A frameless motor in an oil-filled arm joint needs a housing that also holds the shaft's rear bearing and a brake. Heights are from the face of the reducer's fixed ring, on which the part stands. The ring is 110 mm across, and twelve M5 screws on a 100 mm circle clamp part and ring together into a can of 110.03 mm bore. The stator, 85 mm outside, lies from 8.7 to 21.7 mm, with windings up to 80.6 mm across for 5.5 mm behind it. The air gap to the rotor is 0.6 mm. The bearing, 10 x 19 x 5 mm, starts at 28.2 mm. The brake, 66 mm across, stands at 34.2 mm on three M3 screws on a 56 mm circle and holds 2 N m. Three motor leads must pass rearward. Four are needed a year.

The 0.6 mm air gap asks for stator and bearing on one axis, so both seats belong in one turned piece. 6061 also leads the stator's heat into the flange and on to the can.

The flange is 109.9 mm across and 6 mm thick, which centres it in the can. Behind it the sleeve narrows to 91 mm, so the M5 heads have room beside it. That leaves about 3 mm of wall round the 85.05 mm bore, ample for 2 N m.

The bore steps down to 81.6 mm at 21.7 mm. This shoulder stops the stator and still clears the windings.

The end wall is 6 mm thick. It has a bearing seat 5 mm deep, bored 0.006 mm under size because only one side has a shoulder, and a 16 mm hole behind it. The M3 threads go through the same wall, as does a 5 mm hole for the leads.

The model, in CadQuery:

```python
"""Large motor holder. Here z counts from the joint's front face, and the face of the reducer's ring, on which the part stands, lies at z = 65.3."""

import cadquery as cq

PILOT_PLAY = 0.1  # of spigots from 40 across
SMALL_BEARING_FIT = 0.006
HOLDER_FLANGE = 6
HOLDER_END = 6
NOSE_PILOT = 3
LEAD_ANGLE = -60
CLEAR = 5.5
HEAD = 8.5

nose_t = 8
bearing_w = 13
gear_od, gear_w, gear_pcd, gear_length, gear_p = 110, 14, 100, 44, 6.2
motor_od, motor_stack, motor_coils, motor_rim = 85, 13, 5.5, 2.2
brake_pcd = 56
od, width = 19, 5

bearing_z = nose_t + NOSE_PILOT
cup_z = bearing_z + bearing_w + 3.5
spline_z = cup_z + gear_length - gear_w - gear_p
holder_z = spline_z + gear_w
rotor_z = holder_z + gear_p + 0.5
wall_z = rotor_z + 2 + motor_stack + motor_coils + 1
brake_z = wall_z + HOLDER_END


def half_section(*points):
    """The section of a turned piece as (diameter, z); a third number chamfers that corner."""
    spots = [cq.Vector(p[0] / 2, p[1]) for p in points]
    path = []
    for k, (p, spot) in enumerate(zip(points, spots)):
        neighbours = (spots[k - 1], spots[(k + 1) % len(spots)])
        path += [spot + (n - spot).normalized() * p[2] for n in neighbours] if len(p) == 3 else [spot]
    return cq.Workplane("XZ").polyline([(v.x, v.y) for v in path]).close()


def top(z):
    return cq.Workplane("XY", origin=(0, 0, z))


sleeve, rim = gear_pcd - HEAD - 0.5, rotor_z + 2 + motor_stack
holder = half_section(
    (motor_od + 0.05, holder_z, 0.5),
    (gear_od - PILOT_PLAY, holder_z, 0.4),
    (gear_od - PILOT_PLAY, holder_z + HOLDER_FLANGE, 0.4),
    (sleeve, holder_z + HOLDER_FLANGE),
    (sleeve, brake_z, 0.5),
    (od - 3, brake_z),
    (od - 3, wall_z + width),
    (od - SMALL_BEARING_FIT, wall_z + width),
    (od - SMALL_BEARING_FIT, wall_z, 0.3),
    (motor_od - 2 * motor_rim + 1, wall_z),
    (motor_od - 2 * motor_rim + 1, rim),
    (motor_od + 0.05, rim),
).revolve(360, (0, 0, 0), (0, 1, 0))

result = (
    holder
    .copyWorkplane(top(holder_z + HOLDER_FLANGE))
    .polarArray(gear_pcd / 2, 0, 360, 12)
    .circle(CLEAR / 2)
    .cutBlind(-HOLDER_FLANGE)
    .copyWorkplane(top(brake_z))
    .polarArray(motor_od / 2 - 5, LEAD_ANGLE, 360, 1)
    .circle(5 / 2)
    .cutBlind(-HOLDER_END)
    .copyWorkplane(top(brake_z))
    .polarArray(brake_pcd / 2, 0, 360, 3)
    .circle(3 / 2)
    .cutBlind(-HOLDER_END)
)
```
